- **Job:** makes a small spring-loaded valve tight against helium, from a bare 48 N of spring force up to 25 bar behind it.
- **Carrier:** a brass poppet with a 10 mm neck, 1.5 mm long. An 11 mm nose stands in front of the neck and a 14.3 mm flange behind it. The seal must never leave it.
- **Seat:** a steel cone at 30° to the axis. With the flange's edge on the cone, the cone is 12.6 mm wide level with the front of the neck, and 14.3 mm level with the back.
- **Squeeze wanted:** about 0.3 mm, square to the cone.
- **Free space:** 0.8 mm a side between the nose and the throat ahead of it.
- **Environment:** helium with traces of compressor oil, 5 to 70 °C.

Nitrile withstands the compressor oil and the temperature. A loose ring could be blown off its neck when the valve opens, so the rubber is compression moulded straight onto the primed brass and bonds as it cures.

The ring fills the neck, 10 mm inside and 1.5 mm thick. Its 13.8 mm outside stays just within the flange, which backs it fully.

The front edge decides the seal. Left square, it would dig 0.52 mm into the cone. A 0.6 mm round has its centre 0.3 mm from the cone's surface, so the rubber overlaps the steel by 0.3 mm. It also meets it with a smooth curve instead of a corner that could tear. Displaced rubber moves forward into the gap beside the nose. The mould's parting line stays off the round.

The model, in CadQuery:

```python
"""Poppet seal."""

import cadquery as cq

THROAT_L = 2
GASKET_DEPTH = 1.9
SEAL_T = 1.5
MALE_TIP = 19.5
POPPET_SEAL_OD, POPPET_SEAL_ID, POPPET_SEAL_R = 13.8, 10, 0.6
THROAT_Z = MALE_TIP - GASKET_DEPTH
SEAT_Z = THROAT_Z - THROAT_L
POPPET_SEAL_Z = SEAT_Z - SEAL_T

result = (
    cq.Workplane("XY", origin=(0, 0, POPPET_SEAL_Z))
    .circle(POPPET_SEAL_OD / 2)
    .circle(POPPET_SEAL_ID / 2)
    .extrude(SEAL_T)
    .faces(">Z")
    .edges(cq.selectors.RadiusNthSelector(-1))
    .fillet(POPPET_SEAL_R)
)
```
